A loader arm on the mulcher is a box: two cranked side plates 124 mm apart, closed above and below. Please design the closure on the upper side.

Datum is the arm's rear pin. The knee lies 780 mm forward and 560 mm down, the front pin 1,740 mm forward and 1,580 mm down. The side plates' upper edges pass 110 mm from the rear pin, 165 mm from the knee and 95 mm from the front pin. Inside the box are bosses of 120 mm diameter at both pins and a cross tube of 170 mm at the knee. The lift cylinder pushes on the arm 650 mm past the knee; there the lower closure's middle is about 70 mm below the line from knee to front pin.

Under breakout load the arm bends most where the cylinder pushes, with some 34 kNm, and the upper side is in tension. Quantity: 80 a year.

The strip is the tension flange of the box, so it should run from pin to pin without a joint. A flat 10 mm sheet of S355, 124 mm wide, does that with a single 17° bend over the knee. Two pieces would need a cross weld in that flange.

Where the arm bends most, its mid-plane lies about 185 mm from that of the lower closure. If the two carried all the bending, the force would be 34 kNm / 0.185 m = 184 kN, and 184,000 / (124 × 10) = 148 MPa. The side plates take their share, so the real figure is lower.

The outer face is set 11 to 14 mm inside the side plates' edges, which leaves a corner for a fillet weld along each side. It still clears the front boss by 14 mm and the rear one by 28 mm. The bend has a 40 mm inner radius, four times the thickness. It is laser-cut and bent on the brake.

The model, in FreeCAD:

```python
"""Arm top strip. x runs across from the arm's middle, y forward and z up; the arm's rear pin lies at y = 2550, z = 2000."""

import math
import FreeCAD as App
import Part
from FreeCAD import Vector


def polar(radius, angle, about=(0, 0)):
    return (about[0] + radius * math.cos(math.radians(angle)), about[1] + radius * math.sin(math.radians(angle)))


LIFT_PIVOT = (2550, 2000)
KNEE = (3330, 1440)
TILT_PIVOT = (4290, 420)
ARM_GAP = 124


def folded(section, x0, x1, t, radius):
    """A bent sheet that runs from x0 to x1 through a section of three (y, z) corners, with a bend at the middle one.
    Outside is on the left of the section's way, and the metal lies inside."""
    start, corner, end = [Vector(x0, *p) for p in section]
    way_a = (corner - start).normalize()
    way_b = (end - corner).normalize()
    normal_a = Vector(1, 0, 0).cross(way_a)
    normal_b = Vector(1, 0, 0).cross(way_b)
    setback = (radius + t) * math.tan(way_a.getAngle(way_b) / 2)

    bend_a = corner - way_a * setback
    bend_b = corner + way_b * setback
    centre = bend_a - normal_a * (radius + t)
    middle = (normal_a + normal_b).normalize()

    inner_start = start - normal_a * t
    inner_a = bend_a - normal_a * t
    inner_b = bend_b - normal_b * t
    inner_end = end - normal_b * t

    profile = Part.Wire([
        Part.LineSegment(start, bend_a).toShape(),
        Part.Arc(bend_a, centre + middle * (radius + t), bend_b).toShape(),
        Part.LineSegment(bend_b, end).toShape(),
        Part.LineSegment(end, inner_end).toShape(),
        Part.LineSegment(inner_end, inner_b).toShape(),
        Part.Arc(inner_b, centre + middle * radius, inner_a).toShape(),
        Part.LineSegment(inner_a, inner_start).toShape(),
        Part.LineSegment(inner_start, start).toShape(),
    ])
    return Part.Face(profile).extrude(Vector(x1 - x0, 0, 0))


offsets = (98, 153, 84)

section = [polar(offset, angle, centre) for offset, angle, centre in zip(offsets, (54, 49, 43), (LIFT_PIVOT, KNEE, TILT_PIVOT))]

result = folded(section, -ARM_GAP / 2, ARM_GAP / 2, 10, 40)
Part.show(result)
```
